Datum for this piece, the upper half of a puppet controller's left forearm, is the elbow's centre on the forearm's axis.

The elbow spindle, 7.97 mm with a flat and an M3 end thread, lies 2.5 mm ahead of the datum. It enters from inboard at 7 mm and ends 2.7 mm outboard. Two M2.5 set screws enter from behind: one 4.5 mm inboard, through the spindle to a sensor's shaft inside it, and one 1.2 mm outboard, onto the spindle's flat.

Above is a flat-bottomed yoke, 13.6 mm up and 19 mm from front to back. The arm must stop softly when straight, with 200 N at 8 mm behind the elbow's axis, and bend to 120°.

Below, a sleeve of 22 mm outside and 18 mm bore starts 46 mm down, with M3 screws from behind at 49.5 and 55.5 mm. Inside it, 69 mm down, this piece carries a toggle switch: bush 4.8 x 5.6 mm pointing inboard, its case outboard of a face at 3.5 mm. An M3 set screw from behind, 0.5 mm outboard, holds the bush. Two cable clips are each held by an M3 screw: one outboard, 38 mm down, and one inboard, 78 mm down, through the sleeve's wall.

The hand's 10 N acts 161 mm down. One a year.

Most of this piece is round, so it is turned from 6061-T6 bar and then milled. The body is 21.5 mm across, with a flat 7 mm inboard as the spindle's face.

For the soft stop, a pocket in the top holds a polyurethane bumper 8 mm high. It stands 1.5 mm above the metal and touches the yoke first. The front of the top slopes away, so the forearm can pass under the yoke as it bends.

A 17.96 mm spigot enters the sleeve. Its first 13 mm are solid and take both screws; bending at the seam is 10 N x 115 mm = 1.15 N m. Below that it is cut to a tongue 6 mm thick, which carries the switch and leaves room for its case. The tongue's foot is left thicker, for a cable clip's thread.

One set screw enters 4.5 mm off the round body's middle, where a drill would wander. A 3.4 mm spot face gives it a square start.

CAD program (FreeCAD, mm):

```python
"""Left forearm. The origin is the elbow's centre, with z up and -y ahead.

It is drawn for the right arm, with +x outboard, and mirrored at the end.
"""

import FreeCAD as App
import Part
from FreeCAD import Vector

LEAD_IN = 0.3  # chamfer at the mouths of bores and the ends of spigots
LINK_AT = 20
SHAFT_SCREW_AT, LOCK_SCREW_AT, SPINDLE_END, END_SCREW_AT = 22.5, 28.2, 29.7, 31.7
SPINDLE_HOLE = 8
END_SCREW_ROOM = 6.2
LINK_SCREW = 2.5
SPOT_FACE_D, SPOT_FACE_DEPTH = 3.4, 2.2  # a square start for the drill, where the shaft's set screw enters a round link off its middle
LINK_FLAT = 7
YOKE_UNDER, ELBOW_AHEAD = 13.6, 2.5  # with these the forearm meets the yoke's edge at full bend
FOREARM_D = 21.5
SLEEVE_BORE = 18
SEAM = 46
FOREARM_FLAT_END = SEAM + 0.5
BUMPER_H = 8
BUMPER_ROOM = 11
BUMPER_BACK, BUMPER_PROUD = 4, 1.5  # it meets solid yoke 8 behind the elbow's axis, and gives 0.6 under the hand's push
FOREARM_TOP, FOREARM_LEDGE = YOKE_UNDER - BUMPER_PROUD, YOKE_UNDER - BUMPER_H
SPIGOT_L, SPIGOT_PLAY, SLEEVE_SCREWS = 13, 0.04, (49.5, 55.5)
TOGGLE_Z = 69
TOGGLE_FACE = 3.5
TOGGLE_BUSH = 4.8
TONGUE_T, TONGUE_FOOT, TONGUE_END = 6, 74, 81.5  # carries the toggle switch; its foot takes a clip's screw
X, Y, Z = Vector(1, 0, 0), Vector(0, 1, 0), Vector(0, 0, 1)
PITCH = {2: 0.4, 2.5: 0.45, 3: 0.5, 4: 0.7, 5: 0.8}
CLEARANCE = {2: 2.4, 2.5: 2.9, 3: 3.4, 4: 4.5, 5: 5.5}
DRILL_POINT = 0.3  # its length, in diameters
LINK_SCREWS = (SHAFT_SCREW_AT - LINK_AT, LOCK_SCREW_AT - LINK_AT)
CLIP_THREAD, SLEEVE_CLIP_Z = 7, 78


def turned(profile, at=Vector(0, 0, 0), along=Z):
    """Revolves (diameter, height) corners about an axis."""
    points = [Vector(d / 2, 0, z) for d, z in profile]
    solid = Part.Face(Part.makePolygon(points + points[:1])).revolve(Vector(0, 0, 0), Z, 360)
    solid.Placement = App.Placement(Vector(at), App.Rotation(Z, along))
    return solid


def tapped(at, along, size, depth):
    d = size - PITCH[size]
    end = depth + 3.5 * PITCH[size]  # to the drill's point
    return turned([(0, -0.1), (size, -0.1), (size, depth), (d, depth), (d, end - DRILL_POINT * d), (0, end)], at, along)


def radial(centre, outward, radius, size=3, bore=SPINDLE_HOLE):
    """A set screw's hole, from the surface at that radius into a bore."""
    return tapped(Vector(centre) + outward * radius, -outward, size, radius - bore / 2 + 3 * PITCH[size])


def reamed(at, along, d, depth):
    """A close hole with a lead-in."""
    mouth = d + 2 * LEAD_IN
    return turned([(0, -0.1), (mouth, -0.1), (mouth, 0), (d, LEAD_IN), (d, depth), (0, depth)], at, along)


def link_bore(at, along, length):
    """The blind H7 seat of the spindle's end, and the end screw's hole and counterbore from the far side."""
    floor, seat = SPINDLE_END - LINK_AT, END_SCREW_AT - LINK_AT
    return [
        reamed(at, along, SPINDLE_HOLE, floor),
        turned([(0, 0), (CLEARANCE[3], 0), (CLEARANCE[3], seat), (END_SCREW_ROOM, seat), (END_SCREW_ROOM, length), (0, length)], at, along),
    ]


def block(x, y, z):
    """A box between two limits on each axis."""
    return Part.makeBox(x[1] - x[0], y[1] - y[0], z[1] - z[0], Vector(x[0], y[0], z[0]))


FOREARM_HOLES = [
    radial((LINK_SCREWS[0] - LINK_FLAT, -ELBOW_AHEAD, 0), Y, FOREARM_D / 2 + ELBOW_AHEAD - SPOT_FACE_DEPTH, LINK_SCREW),
    radial((LINK_SCREWS[1] - LINK_FLAT, -ELBOW_AHEAD, 0), Y, FOREARM_D / 2 + ELBOW_AHEAD, LINK_SCREW),
    *(tapped((0, SLEEVE_BORE / 2, -z), -Y, 3, 7) for z in SLEEVE_SCREWS),
    radial((TOGGLE_FACE - TONGUE_T / 2, 0, -TOGGLE_Z), Y, SLEEVE_BORE / 2, bore=TOGGLE_BUSH),
    tapped((-SLEEVE_BORE / 2, 0, -SLEEVE_CLIP_Z), X, 3, CLIP_THREAD),
    tapped((FOREARM_D / 2, 0, -38), -X, 3, CLIP_THREAD),
]

spigot, wide = SLEEVE_BORE - SPIGOT_PLAY, (-FOREARM_D, FOREARM_D)
forearm = turned([(0, FOREARM_TOP), (FOREARM_D, FOREARM_TOP), (FOREARM_D, -SEAM), (spigot, -SEAM),
                  (spigot, LEAD_IN - TONGUE_END), (spigot - 2 * LEAD_IN, -TONGUE_END), (0, -TONGUE_END)])

# the sloped front passes under the yoke
corners = [(-FOREARM_D, FOREARM_LEDGE), (-6, FOREARM_LEDGE), (0, FOREARM_TOP), (-FOREARM_D, FOREARM_TOP)]
points = [Vector(-FOREARM_D, y, z) for y, z in corners]
slope = Part.Face(Part.makePolygon(points + points[:1])).extrude(X * (2 * FOREARM_D))
foot = Vector(0, -6, FOREARM_LEDGE)
slope = slope.makeFillet(3.5, [e for e in slope.Edges if e.CenterOfMass.distanceToPoint(foot) < 0.01])

# the bumper's pocket is open to the front
r = BUMPER_ROOM / 2
right, left = Vector(r, BUMPER_BACK, FOREARM_LEDGE), Vector(-r, BUMPER_BACK, FOREARM_LEDGE)
back = Part.Arc(right, Vector(0, BUMPER_BACK + r, FOREARM_LEDGE), left).toShape()
front = Part.makePolygon([left, Vector(-r, -FOREARM_D, FOREARM_LEDGE), Vector(r, -FOREARM_D, FOREARM_LEDGE), right])
pocket = Part.Face(Part.Wire([back] + front.Edges)).extrude(Z * BUMPER_H)

cuts = [
    block((-FOREARM_D, -LINK_FLAT), wide, (-FOREARM_FLAT_END, FOREARM_D)),
    block((TOGGLE_FACE, FOREARM_D), wide, (-TONGUE_END, -SEAM - SPIGOT_L)),
    block((-FOREARM_D, TOGGLE_FACE - TONGUE_T), wide, (-TONGUE_FOOT, -SEAM - SPIGOT_L)),
    slope,
    pocket,
    *link_bore((-LINK_FLAT, -ELBOW_AHEAD, 0), X, FOREARM_D),
    Part.makeCylinder(TOGGLE_BUSH / 2 + 0.05, FOREARM_D, Vector(-FOREARM_D / 2, 0, -TOGGLE_Z), X),
    Part.makeCylinder(SPOT_FACE_D / 2, SPOT_FACE_DEPTH, Vector(LINK_SCREWS[0] - LINK_FLAT, FOREARM_D / 2 - SPOT_FACE_DEPTH, 0), Y),
    *FOREARM_HOLES,
]
for tool in cuts:
    forearm = forearm.cut(tool)

result = forearm.removeSplitter().mirror(Vector(0, 0, 0), X)
Part.show(result)
```
